A small lever that pushes a microplate's corner into its nest while the plate holder travels. Heights are from the ledge it turns on; lengths run along the lever from its pivot.
- Pivot: fixed sleeve, 4.5 mm outside, 4 high, under a screw head of 5.7 mm.
- The ledge extends 5 mm from the pivot toward the free end; beyond it there is room down to -7.
- Plate: its corner meets the lever about 15 mm out. Its foot starts at height 2.
- Spring on the opposite side: 4.2 mm outside, 18 long when free, 0.9 N/mm, 13 mm out at height 1. Its far end sits 14 mm from the lever's centreline.
- Opener: a fixed 4 mm peg, 14.5 mm out, centred 6.5 mm from the centreline on the plate's side, top at height -3. There the lever must stand clear of the plate.
- Ceiling at height 6.
- Push on the plate: 1.5 to 6 N.
- Wet with buffer now and then; 1,500 a year.

The lever has to meet two things at different heights: the plate's foot above the ledge and the peg below it. So it is stepped. Its upper half, 5.5 mm high, runs over the ledge and overlaps the plate's foot by 3.5 mm. From 6.5 mm out, a heel drops to -5.5 and overlaps the peg by 2.5 mm.

It is milled from acetal, which turns on the steel sleeve without grease and does not scratch plates. The 4.6 mm bore leaves 0.1 mm on the sleeve. A counterbore takes the screw head and leaves 3.8 mm of lever under it; the sleeve is 4 mm long, so the screw clamps the sleeve and the lever stays free.

The body is 9 mm wide and reaches 18 mm from the pivot, 3 mm past the plate's corner. A pocket 2 mm deep holds the spring, which is then 11.5 mm long at the peg and gives 6.5 x 0.9 = 5.9 N. Closed on a plate it is about 1.7 mm longer, and the corner feels 4.3 x 13 / 15 = 3.7 N.

CAD program (build123d, mm):

```python
"""Pusher. The ledge lies at z = 89.5. The pivot is the z axis; the lever runs toward -x, with the plate on its -y side."""

from collections import namedtuple
from build123d import *

DOWN = (0, 0, -1)
LEFT = (0, -1, 0)
CUT = Mode.SUBTRACT
THREAD_PITCH = {3: 0.5, 4: 0.7, 6: 1}
PUSHER_L, PUSHER_HALF, PUSHER_Z, HEEL_X, SLEEVE_D, SLEEVE_L = 18, 4.5, (84, 95), -6.5, 4.5, 4
LEDGE_Z = 89.5
SPRING_X, SPRING_Y, SPRING_Z, SPRING_SEAT = -13, (2.5, 14), 90.5, 4.6
Bore = namedtuple("Bore", "at along d depth tap ream flat", defaults=(0, 0, False))


def about(middle, size):
    return middle - size / 2, middle + size / 2


def block(x, y, z, r=0, taper=0):
    """A block between limits, x and y taken at z[0]. It narrows toward z[1], which may lie below."""
    with BuildPart() as solid:
        with BuildSketch():
            RectangleRounded(x[1] - x[0], y[1] - y[0], r) if r else Rectangle(x[1] - x[0], y[1] - y[0])
        extrude(amount=abs(z[1] - z[0]), taper=taper)
    return Location((sum(x) / 2, sum(y) / 2, z[0]), (180 * (z[1] < z[0]), 0, 0)) * solid.part


def drilled(bores):
    cuts = [(b, b.ream or b.d - bool(b.tap) * THREAD_PITCH.get(b.d, 0), b.depth) for b in bores] + [(b, b.d, b.tap) for b in bores if b.tap]
    return [Solid.make_cylinder(d / 2, depth, Plane(origin=b.at, z_dir=b.along)) for b, d, depth in cuts]


PUSHER_BORES = [Bore((0, 0, PUSHER_Z[1]), DOWN, SLEEVE_D + 0.1, PUSHER_Z[1] - LEDGE_Z + 0.5), Bore((0, 0, PUSHER_Z[1]), DOWN, 6.2, PUSHER_Z[1] - LEDGE_Z - SLEEVE_L + 0.2, flat=True),
                Bore((SPRING_X, PUSHER_HALF, SPRING_Z), LEFT, SPRING_SEAT, PUSHER_HALF - SPRING_Y[0], flat=True)]

with BuildPart() as lever:
    with BuildSketch(Plane.XY.offset(PUSHER_Z[0])):
        Circle(PUSHER_HALF)
        Rectangle(PUSHER_L, 2 * PUSHER_HALF, align=(Align.MAX, Align.CENTER))
    extrude(amount=PUSHER_Z[1] - PUSHER_Z[0])
    add(block((HEEL_X, PUSHER_L), about(0, PUSHER_L), (PUSHER_Z[0], LEDGE_Z)), mode=CUT)
    add(drilled(PUSHER_BORES), mode=CUT)

result = lever.part
```
